- Holds a cable gland inside the steel pillar of a lifting arm. Above it the 9 mm mains lead twists by up to 159° each way as the arm swings; below it the lead must not turn.
- Gland: M20 × 1.5 with an 8 mm thread, 23 mm across flats, screwed in from below, its axis upright and within 25 mm of the pillar's axis.
- The only place to fix it is the hand hole's welded steel rim: a horizontal tube of 96 mm bore, reaching from 108 to 132 mm from the pillar's axis.
- A hand and a spanner must still pass through that bore to wire the pillar.
- Load: the lead's weight and its twist, no more.
- Dry, indoors. 200 a year.

The rim is over 80 mm from where the gland has to be, so this is a flat tongue welded into the rim and reaching inward. I cut it by laser from 6 mm S235, which welds easily and gives the gland four full threads, tapped straight into the plate with no nut to hold inside the pillar.

It is 40 mm wide, which leaves 10 mm beside the thread and a seat for the gland's hexagon. At that width its two upper edges touch the 96 mm bore 43.6 mm above the centre. The tongue therefore lies high in the crown, where it can be welded along both edges, and the rest of the opening stays free for the hand.

It runs 106 mm outward from the gland. With the gland 20 mm off the pillar's axis, its root ends at 126 mm and overlaps the rim by 18 mm. The free end has 12 mm corners.

The part in build123d (millimetres):

```python
"""Cord lug. From its gland."""

from build123d import *

LUG_T = 6
CORD_LUG_W = 40
CORD_LUG_L = 106


def outline(*corners, plane=Plane.XY):
    """A sketch through corners (x, y), or (x, y, radius) where the corner is rounded."""
    with BuildSketch() as sketch:
        Polygon(*[c[:2] for c in corners], align=None)
        for x, y, radius in (c for c in corners if len(c) == 3):
            fillet(sketch.vertices().sort_by_distance((x, y, 0))[0], radius)
    return plane * sketch.sketch


half = CORD_LUG_W / 2
with BuildPart() as lug:
    extrude(outline((-half, -half, 12), (CORD_LUG_L, -half), (CORD_LUG_L, half), (-half, half, 12)), LUG_T)
    Hole(20 / 2)  # M20 x 1.5

result = lug.part
```
